Between a robot's palm and the root of its thumb there is an open fork that would catch fingers and cables, and this piece fills it, 50 times a year. Measured from the wrist's centre, with z up the hand, y toward the palm's side and the thumb toward -x, the hand's edge runs from x = -40 mm at z = 45 to x = -47 at z = 81; there a palm cover and a back cover meet at y = 0, and only the palm cover may carry the piece. The thumb's flank glides past in the plane y = 12.3 mm and, seen from the back, its outer edge reaches about x = -54 at z = 65. The thumb spreads outward by up to 44 degrees in that plane, and beyond a pin at x = -46, z = 70 it also tips by up to 20 degrees toward the web. The piece bears no load beyond a touch or knock, in dry halls.

Both covers are curved, and the thumb sets a third surface. I build the web as a smooth body through twelve sections between z = 45 and 89 mm and cut the covers' shapes out of it. Such a form suits laser-sintered PA12, which needs no mould.

On the palm cover's side the cut leaves only a 0.04 mm glue line. Both parts are sintered and stray by 0.2 mm or more, so they touch in some places and gape in others; a gap-filling epoxy bonds the web there over its whole face. Toward the back cover it leaves 0.25 mm and laps over the seam as far as y = -6 mm, which hides the joint without sticking to it.

The face toward the thumb lies at y = 11.8 mm, half a millimetre from the passing flank, and falls to 7.1 mm near the top, to make room for the tipped thumb. The knuckle sets how early it falls: with the thumb spread by 17 degrees and fully tipped, the knuckle reaches y = 9.3 mm over the rim at z = 69, and a face at 10.2 there would collide with it by 0.9 mm. So the face stands at 10.3, 8.8 and 7.9 mm in the rows at z = 65, 69 and 73, which keeps it about half a millimetre below the tipped knuckle. The row at z = 61 already comes down to 11.5 mm; if it stayed at 11.8, the smooth surface would bulge by 0.1 mm toward the passing flank just below it. The rim follows the thumb's outer edge out to x = -56 mm, so the fork is closed when seen from the back. The skin carries round studs, 1.2 mm across and 0.35 mm high.

The part in CadQuery (millimetres):

```python
"""Thumb web. Fills the fork between the hand's edge and the thumb's root, which glides over its face."""

import math
import cadquery as cq

GLUE_LINE = 0.04
WEB_ROWS = [  # height, the hand's edge, the web's rim, its face toward the thumb; from 61 up it falls to clear the tipped knuckle
    (45, -40.2, -41.6, 11.8), (49, -42, -43.6, 11.8), (53, -43.3, -46, 11.8), (57, -44.2, -48.4, 11.8), (61, -44.9, -51, 11.5), (65, -45.4, -53.8, 10.3),
    (69, -45.9, -56.2, 8.8), (73, -46.4, -56.2, 7.9), (77, -46.8, -53.2, 7.5), (81, -47, -50.8, 7.1), (85, -46.8, -49.2, 7.1), (89, -45.6, -47.3, 7.1),
]
WEB_ROOT, WEB_LIP, WEB_PLAY, WEB_STUD, WEB_PITCH = -6, 1.1, 0.25, (1.2, 0.35), 2.3  # it laps over the back cover as far as its root; its grain is of round studs
HEEL_Z = 32
PALM_ROWS = [  # z, thumb side, little-finger side, depth of the back, fullness, edge radius of the front
    (HEEL_Z, -33.5, 35, 15, 3.4, 7), (38, -36.4, 36.2, 15.8, 3.2, 8), (44, -39.8, 37.7, 16.4, 3.1, 8), (50, -42.4, 39.3, 16.8, 3, 8),
    (56, -44, 40.9, 17, 3, 8), (62, -45, 42.4, 17, 3.1, 8), (68, -45.8, 43.8, 16.8, 3.4, 8), (74, -46.5, 44.8, 16.4, 3.8, 7),
    (80, -47, 45.6, 15.8, 4.4, 6), (86, -46.6, 46, 15.1, 5, 5), (92, -44.3, 45.3, 14.4, 5.6, 5), (98, -41.9, 44.5, 13.7, 6.2, 5),
    (104, -40.7, 44.3, 13.1, 6.6, 5), (110, -40.3, 44.3, 12.7, 7, 5), (116, -40.3, 44.3, 12.4, 7, 5),
]
PALM_FRONT = 11
VALLEY_DEPTH = 1
VALLEY_FROM = 68
SCALLOPS = [  # each an arc: its crest, then the valley in which it ends
    ((-42, 106.5),), ((-32.5, 109.4), (-22, 107)), ((-9, 115), (5, 107)), ((14.5, 109.2), (27.5, 103.2)), ((37, 100.6), (47, 95.5)),
]
Y = cq.Vector(0, 1, 0)


def sin(degrees):
    return math.sin(math.radians(degrees))


def cos(degrees):
    return math.cos(math.radians(degrees))


def between(a, b, share):
    return a + (b - a) * share


def row_at(rows, z):
    low, high = next(pair for pair in zip(rows, rows[1:]) if pair[1][0] >= z)
    return [between(a, b, (z - low[0]) / (high[0] - low[0])) for a, b in zip(low[1:], high[1:])]


def closed(curve, *beyond):
    """The curve, closed by straight lines through the points beyond its end."""
    corners = [curve.endPoint(), *beyond, curve.startPoint()]
    return cq.Wire.assembleEdges([curve, *(cq.Edge.makeLine(a, b) for a, b in zip(corners, corners[1:]))])


def back_section(z, x0, x1, depth, fullness, wall):
    """Half a superellipse, with a soft valley between each two knuckles."""
    half, valleys = (x1 - x0) / 2 - wall, [arc[-1][0] for arc in SCALLOPS[1:-1]]
    sink = VALLEY_DEPTH * min(max((z - VALLEY_FROM) / 30, 0), 1)
    fine = []
    for k in range(401):
        across, rise = cos(k * 0.45), sin(k * 0.45) if k < 400 else 0
        x = (x0 + x1) / 2 + half * math.copysign(abs(across) ** (2 / fullness), across)
        fine.append(cq.Vector(x, -(depth - wall - sink * sum(math.exp(-((x - v) / 6) ** 2) for v in valleys)) * rise ** (2 / fullness), z))
    run = [0]
    for a, b in zip(fine, fine[1:]):
        run.append(run[-1] + (b - a).Length)
    points = [fine[0]]
    for k in range(1, 24):
        s = run[-1] * k / 24
        i = max(j for j, length in enumerate(run) if length <= s)
        points.append(between(fine[i], fine[i + 1], (s - run[i]) / (run[i + 1] - run[i])))
    points.append(fine[-1])
    curve = cq.Edge.makeSpline(points, tangents=[Y * (-run[-1] / 24), Y * (run[-1] / 24)], parameters=list(range(25)), scale=False)
    return closed(curve, points[-1] + Y * (1 + wall), points[0] + Y * (1 + wall))


def front_section(z, x0, x1, r, wall):
    x0, x1, top, r, low = x0 + wall, x1 - wall, PALM_FRONT - wall, r - wall, -1 - wall
    return (
        cq.Workplane("XY", origin=(0, 0, z))
        .moveTo(x0, low)
        .lineTo(x0, top - r)
        .tangentArcPoint((r, r))
        .lineTo(x1 - r, top)
        .tangentArcPoint((r, -r))
        .lineTo(x1, low)
        .close()
        .val()
    )


def web_slope(z, edge, rim, face):
    """The web's skin at one height: out of the back cover's side, and round to the thumb's flank."""
    start = edge - WEB_LIP
    return cq.Edge.makeBezier([
        cq.Vector(start, WEB_ROOT, z),
        cq.Vector(start - 0.9, WEB_ROOT + 4, z),
        cq.Vector(between(start, rim, 0.35) - 0.4, between(WEB_ROOT, face, 0.5), z),
        cq.Vector(rim, between(WEB_ROOT, face, 0.7), z),
        cq.Vector(rim, face, z),
    ])


back = cq.Workplane(obj=cq.Solid.makeLoft([back_section(*row[:5], -WEB_PLAY) for row in PALM_ROWS]))
back = back.cut(cq.Workplane("XY").box(120, 5, 130, centered=(True, False, False)))
front = cq.Workplane(obj=cq.Solid.makeLoft([front_section(z, x0, x1, r, -GLUE_LINE) for z, x0, x1, _, _, r in PALM_ROWS]))

sections, studs = [], []
for z, edge, rim, face in WEB_ROWS:
    sections.append(closed(web_slope(z, edge, rim, face), cq.Vector(edge + 3, face, z), cq.Vector(edge + 3, WEB_ROOT, z)))
web = cq.Workplane(obj=cq.Solid.makeLoft(sections))
skin = web.faces("<X").val()
web = web.cut(back).cut(front)

for row in range(2, 18):
    z = WEB_ROWS[0][0] + row * WEB_PITCH
    slope = web_slope(z, *row_at(WEB_ROWS, z))
    length = slope.Length()
    for k in range(int(length / WEB_PITCH) - 1):
        spot = slope.positionAt((k + 0.8 + row % 2 / 2) * WEB_PITCH / length)
        at = skin.positionAt(*skin.paramAt(spot))
        way = skin.normalAt(at)
        studs.append(cq.Solid.makeCylinder(WEB_STUD[0] / 2, 2 * WEB_STUD[1], at - way * WEB_STUD[1], way))
web = web.union(cq.Workplane("XY").newObject(studs))

result = web
```
